- The part is a trim panel that blends a projecting control console into the round front of a mobile robot. Zero is the robot's axis at floor level.
- Behind it: a plastic drum of radius 205, up to height 990. Under the console its edge is cut away, down to 890 within 60 mm of the centre and to about 974 at 94 mm. The panel is carried by the drum alone.
- Above it: the console's rim. The rim is 3 mm thick. At the centre its outer edge is at radius 247 and height 900; it rises to about 981 at 102 mm to each side. The console's face is 136 wide, and its flanks meet the drum 94 mm from the centre.
- In front: a camera housing sits on the panel. Its cable passes at height 548 and needs a 30 mm way.
- Loads: hands and light knocks; wiped with disinfectant.
- The panel must end above two sensors at height 380.
- 300 needed each year.

A wedge solves the transition: flat on the drum low down, and 9 mm short of the console's rim at the top. The panel starts at height 460, where its back stands about 3 mm off the drum, and grows to roughly 30 mm off under the console. Its face and flanks follow the console's 136 mm face and its feet at ±94 mm.

Beyond the flanks, narrow flanges of about 8 mm lie on the drum at radius 205. They take the glue, so no screw shows. The upper edge follows the console's rim with a seam of about 1 mm along the flanks, which opens to about 4 mm at the outer ends. In the middle the rim hangs about 5 mm below the panel's edge, with a 5 mm gap between the rim's inside and the panel's face; they don't touch. The lower corners are rounded to 70 mm.

I vacuum-form it in ABS, from 4 mm sheet to a 3 mm wall. The shape opens toward the drum, so it leaves the form straight forward. One routing pass then cuts the outline and the 30 mm cable hole, and paint finishes it.

The part in CadQuery (millimetres):

```python
"""Front panel."""

import math
import cadquery as cq

WALL = 3  # vacuum-formed ABS
SEAM = 1
BODY_R = 205
BODY_TOP = 1006
COVER_DEPTH = 15
PANEL_Z, PANEL_HALF, PANEL_FLANK, PANEL_FACE, PANEL_CORNER = 460, 102, 94, 68, 70
PANEL = [(450, 3), (635, 8), (815, 21), (1000, 42)]  # height, and how far the panel stands off the drum
CONSOLE_OUT, CONSOLE_KNEE, CONSOLE_SLOPE = 34, 177, 50
CAMERA_Z, CAMERA_HOLE = 548, 30


def outward(r):
    """Workplane at the front, with z pointing outward and y up."""
    return cq.Workplane(cq.Plane(origin=(-r, 0, 0), xDir=(0, -1, 0), normal=(-1, 0, 0)))


def chord(r, y):
    return math.sqrt(r * r - y * y)


def nose(out, wall):
    """Level section of the front panel's back where it stands so far off the drum; with a wall, of its face."""
    brow = -chord(BODY_R + out, PANEL_FACE)
    foot = -chord(BODY_R, PANEL_FLANK)
    edge_y = PANEL_HALF + 10
    edge = -chord(BODY_R, edge_y)
    mid_y = (PANEL_FLANK + edge_y) / 2
    mid = -chord(BODY_R, mid_y)
    outline = (
        cq.Workplane("XY")
        .moveTo(brow, PANEL_FACE)
        .threePointArc((-BODY_R - out, 0), (brow, -PANEL_FACE))
        .lineTo(foot, -PANEL_FLANK)
        .threePointArc((mid, -mid_y), (edge, -edge_y))
        .lineTo(-150, -edge_y - 3)
        .lineTo(-150, edge_y + 3)
        .lineTo(edge, edge_y)
        .threePointArc((mid, mid_y), (foot, PANEL_FLANK))
        .close()
        .val()
    )
    section = cq.Face.makeFromWires(outline)
    for y, radius in ((PANEL_FACE, 25), (PANEL_FLANK, 8)):
        corners = [v for v in section.Vertices() if abs(abs(v.Center().y) - y) < 1e-4]
        section = section.fillet2D(radius, corners)
    wire = section.outerWire()
    return wire.offset2D(wall, "arc")[0] if wall else wire


def panel_body(wall):
    return cq.Solid.makeLoft([nose(out, wall).moved(cq.Location((0, 0, z))) for z, out in PANEL])


def panel_outline():
    """The panel from the front. Its upper edge follows the console's rim."""
    def rim(y, out):
        drop = (chord(BODY_R + WALL + out, y) - CONSOLE_KNEE) * math.tan(slope) + COVER_DEPTH / math.cos(slope)
        return y, BODY_TOP - drop - SEAM
    slope = math.radians(CONSOLE_SLOPE)
    brow = rim(PANEL_FACE + 2, CONSOLE_OUT)
    side = [rim(PANEL_FLANK + 3, 0), rim(PANEL_HALF, 0), (PANEL_HALF, PANEL_Z)]
    return (
        outward(170)
        .moveTo(-brow[0], brow[1])
        .threePointArc(rim(0, CONSOLE_OUT), brow)
        .polyline(side + [(-y, z) for y, z in reversed(side)], includeCurrent=True)
        .close()
        .extrude(100)
        .edges("|X").edges("<Z").fillet(PANEL_CORNER)
        .edges("|X").filter(lambda e: abs(abs(e.Center().y) - brow[0]) < 1e-4).fillet(20)
    )


camera = outward(170).center(0, CAMERA_Z).circle(CAMERA_HOLE / 2).extrude(100)

result = (
    panel_outline()
    .intersect(cq.Workplane(obj=panel_body(WALL)))
    .cut(cq.Workplane(obj=panel_body(0)))
    .cut(camera)
)
```
